Background: in the cleaning head of a robot vacuum, one gear passes the motor's power on to the brushes in two steps of size.

Requirements, with depth measured from the lid's inner face:

- It turns freely on a fixed steel pin, 2 mm across.
- Driving pinion: brass, 12 teeth, module 0.5, profile shift +0.3, 19 mm away, 0.6 to 5.1 mm deep.
- Driven gear: acetal, 22 teeth, module 0.7, unshifted, 13.3 mm away, 5.0 to 9.5 mm deep. The larger step must pass over it without touching.
- A boss of the lid ends at 0.3 mm; the case's floor lies at 9.8 mm.
- Pressure angle 20°.
- About 1,500 rpm; 0.073 N m at a jam.
- Greased once for life, and quiet enough for a living room.
- 300,000 a year.

The centre distances settle the teeth. 19 mm at module 0.5 makes 76 teeth in all, so 64 here; 13.3 mm at module 0.7 makes 38, so 16 here. The wheel is shifted by −0.3 to suit the motor's pinion, and the centre distance stays standard.

Acetal runs quietly on brass and steel with one greasing, and both steps are moulded as one piece. Against the driven gear, which is acetal too, it depends on that grease: dry, the two would wear and squeak. The wheel lies 0.5 to 4.2 mm deep, which leaves 0.8 mm to the driven gear beneath it. The small step goes on to 9.5 mm and covers that gear's full width.

At a jam the small teeth carry 0.073 N m / 5.6 mm = 13 N. With a form factor of 0.3 that is 13 / (4.5 × 0.7 × 0.3) = 14 MPa, well within acetal's strength.

The wheel's web is relieved from both faces to 1.6 mm, close to the 1.5 mm rim under the teeth, so these two cool together, which helps the wheel to stay round. The hub is 5.4 mm thick round the bore, and the small step 3.6 mm under its teeth. They cool last and can sink or form voids, so the mould must be gated at the hub and held under pressure until they have set. The bore is 2.2 mm.

The model, in CadQuery:

```python
"""Head gear. Its axis is z; the lid's inner face lies at z = -98.6, and depth grows from there toward +z."""

import math
import cadquery as cq

THIN = 1.8
SHIFT = 0.3
BACKLASH = 0.12
PIN_BORE = 2.2
HEAD_STAGES = [(0.5, 12, 64), (0.7, 16, 22)]
GEARBOX_X = -87
GEARBOX_DEPTH = 11.6


def polar(r, angle):
    return r * math.cos(math.radians(angle)), r * math.sin(math.radians(angle))


def teeth(module, count, z0, z1, shift=0.0):
    """Involute teeth at 20 degrees, the first on +x."""
    pitch, angle = module * count / 2, math.radians(20)
    base, tip, root = pitch * math.cos(angle), pitch + module * (1 + shift), pitch - module * (1.25 - shift)
    involute = lambda a: math.tan(a) - a
    thick = module * (math.pi / 2 + 2 * shift * math.tan(angle)) - BACKLASH / 2
    half = lambda r: math.degrees(thick / 2 / pitch + involute(angle) - involute(math.acos(min(base / r, 1))))
    low = base if base > root + 0.05 else root
    mid = (low + tip) / 2

    profile = cq.Workplane("XY", origin=(0, 0, z0))
    for k in range(count):
        a = 360 * k / count
        start = polar(root, a - half(low))
        profile = profile.lineTo(*start) if k else profile.moveTo(*start)
        if low > root:
            profile = profile.lineTo(*polar(low, a - half(low)))
        profile = (
            profile.threePointArc(polar(mid, a - half(mid)), polar(tip, a - half(tip)))
            .lineTo(*polar(tip, a + half(tip)))
            .threePointArc(polar(mid, a + half(mid)), polar(low, a + half(low)))
        )
        if low > root:
            profile = profile.lineTo(*polar(root, a + half(low)))
    return profile.close().extrude(z1 - z0)


def gear_wheel(stage, z0, z1, hub, shift=-SHIFT):
    """A moulded gear wheel, its web relieved from both faces."""
    module, _, count = stage
    rim, deep = module * (count - 3.1) - 3, (z1 - z0 - 1.6) / 2
    relief = cq.Workplane("XY").circle(rim / 2).circle(hub / 2).extrude(deep)
    return (
        teeth(module, count, z0, z1, shift)
        .cut(relief.translate((0, 0, z0)))
        .cut(relief.translate((0, 0, z1 - deep)))
    )


GEARBOX_FLOOR, GEARBOX_JOINT = GEARBOX_X - THIN, GEARBOX_X - GEARBOX_DEPTH
INNER_GEARS, OUTER_GEARS = (GEARBOX_FLOOR - 4.8, GEARBOX_FLOOR - 0.3), (GEARBOX_JOINT + 0.5, GEARBOX_FLOOR - 5.6)

wheel = gear_wheel(HEAD_STAGES[0], *OUTER_GEARS, 13)
pinion = teeth(*HEAD_STAGES[1][:2], OUTER_GEARS[1], INNER_GEARS[1])
bore = (
    cq.Workplane("XY", origin=(0, 0, GEARBOX_JOINT))
    .circle(PIN_BORE / 2)
    .extrude(GEARBOX_DEPTH)
)

result = wheel.union(pinion).cut(bore)
```
